Two rollers, 14 and 10 across, pinch soft solder wire of 0.8 mm and push it toward a soldering iron. A guide on each side leads the wire in and out; both are the same part.

- Each guide sits in a lug 8 thick with a 5 mm hole, in line with the wire. The pinch point is 28 from the lug's inner face.
- On the outlet side a plastic liner, 2 outside and 1 inside, takes over the wire. It must be held against the push and be replaceable without removing the guide.
- The wire may also run backward.
- The wire buckles easily where nothing supports it.
- A lever lies beside the wire between lug and rollers, 7.6 from its axis.
- Two in each machine, 400 a year.

Buckling load grows with the inverse square of the free length, so I bring the guide close to the rollers. Its nose reaches 13 past the lug, and the countersink in its mouth gives back 0.4 of that. This leaves 15.4 of bare wire in place of 28, which makes it (28 / 15.4)² = 3.3 times harder to buckle. The nose is 4.6 across, well clear of the lever, and tapers to 3.4 at its end.

It is turned from free-cutting brass, which is kind to soft wire. The bore is 1.2 at the nose. From the other end a 2.3 hole, 20 deep, takes the liner well into the guide. An M2 set screw in the 8 mm head nips it there, so it comes out with a quarter turn. The seat is 5.03 for a press fit in the lug, and the head sets the depth. On the inlet side the wide hole takes the wire in.

The 1.2 bore alone would take a new wire's end only within 0.2 of its axis. A 90° countersink at the nose, 2 across, takes it up to 0.6 off. An end that is still curled from its reel can stray further than that, so it is straightened by hand before it is threaded. At the head a 90° countersink, 3.3 across, leads in the wire or the liner. In the 2.3 hole the wire can lie 0.75 off the axis, where a flat step would stop it, so the hole ends in a 90° cone that runs down to the bore.

The lip of the liner's 1 mm bore would catch the wire too. I ask the liner's designer for a 90° countersink at its inner end, 1.5 across. The wire can lie 0.2 off the axis in the bore and the liner 0.15 off in its hole, which needs 0.8 + 2 × (0.2 + 0.15) = 1.5.

The model, in OpenSCAD:

```openscad
// Wire guide. z = 0 is the lug's outer face, where the head rests; the nose points to -z, toward the rollers.

$fn = 96;
eps = 0.01;

LINER_D = 2;
WIRE_D = 0.8;
GUIDE_SEAT_D = 5;
WIRE_GUIDE_HEAD_H = 6;
LINER_SEAT_D = LINER_D + 0.3;

head_d = 8;
head_h = WIRE_GUIDE_HEAD_H;
seat = 8;
length = 21;
bore = WIRE_D + 0.4;
seat_d = GUIDE_SEAT_D + 0.03;
tap_d = 2;

// depths of the 90° countersinks, and where the liner's hole runs into its 90° cone
nose_lead = 0.4;
head_lead = 0.5;
hole_end = head_h - 20;

// Revolves corners [diameter, z] about z.
module turned(profile) {
    rotate_extrude()
        polygon([for (c = profile) [c[0] / 2, c[1]]]);
}

difference() {
    turned([
        [bore + 2 * nose_lead, -length],
        [3.4, -length],
        [4.6, 4 - length],
        [4.6, -seat - 1],
        [seat_d, -seat],
        [seat_d, 0],
        [head_d, 0],
        [head_d, head_h],
        [LINER_SEAT_D + 2 * head_lead, head_h],
        [LINER_SEAT_D, head_h - head_lead],
        [LINER_SEAT_D, hole_end],
        [bore, hole_end - (LINER_SEAT_D - bore) / 2],
        [bore, nose_lead - length]
    ]);

    translate([head_d / 2 + eps, 0, head_h / 2])
        rotate([0, -90, 0])
            cylinder(d = tap_d, h = head_d / 2 + eps);
}
```
